- Job: the middle length of a spindle that carries a roll of film or foil in a kitchen dispenser. Users lift it out and push it through the new roll's card core.
- Smallest core: 23 mm bore.
- Datum: the spindle's middle. An end cap goes in at each end, and the caps' outer shoulders must lie 173 mm from the middle. Each cap adds 31.5 mm beyond the tube.
- Caps: a plug 21.05 mm across and 12 mm long, with a groove 3 mm wide and 0.5 mm deep, centred 6 mm in from the tube's end. At its shoulder the cap has a recess 0.5 mm deep. They must never pull out.
- Two slit rings grip the outside and are slid along it by hand.
- Load: a 1 kg roll, with bearings about 350 mm apart.
- Keep it light: 100 g at most.
- Damp hands; 120,000 a year.

The core's 23 mm bore and the caps' 21.05 mm plug leave little choice: a 22 mm tube with a 0.5 mm wall. It passes the smallest core with 1 mm to spare and presses lightly on the plug.

In 304 stainless it weighs about 75 g. A 1 kg roll, taken as a point load at the middle, gives about 5 MPa, so strength doesn't call for a thicker wall. Stainless also stays smooth for the rings and doesn't rust under damp hands.

It is stock tube, sawn to 283 mm: 346 mm less two caps of 31.5 mm.

With the caps in, a bead 3 mm wide and 0.5 mm deep is rolled into each groove. That locks them without glue or pins, and nothing stands out to catch on a core. The sawn edges are rolled in by 0.5 mm behind the caps' shoulders, so no sharp rim meets the hand or the card.

CAD program (CadQuery, mm):

```python
"""Spindle tube."""

import cadquery as cq

SPINDLE_D = 22
TUBE_LONG, TUBE_WALL, CRIMP_AT, CRIMP_W, CRIMP_DEEP = 283, 0.5, 6, 3, 0.5


def both_sides(corners):
    return [(x, -y) for x, y in corners] + corners[::-1]


def crimp(radius, z):
    """The section of the bead that locks a cap in its tube."""
    return [
        (radius, z - CRIMP_W / 2),
        (radius - CRIMP_DEEP, z - CRIMP_W / 6),
        (radius - CRIMP_DEEP, z + CRIMP_W / 6),
        (radius, z + CRIMP_W / 2),
    ]


def skin(radius):
    half = [
        *crimp(radius, TUBE_LONG / 2 - CRIMP_AT),
        (radius, (TUBE_LONG - CRIMP_W) / 2),
        (radius - CRIMP_DEEP, TUBE_LONG / 2),
    ]
    return both_sides(half[::-1])


spindle = (
    cq.Workplane("XZ")
    .polyline(skin(SPINDLE_D / 2) + skin(SPINDLE_D / 2 - TUBE_WALL)[::-1])
    .close()
    .revolve(360, (0, 0, 0), (0, 1, 0))
)

result = spindle
```
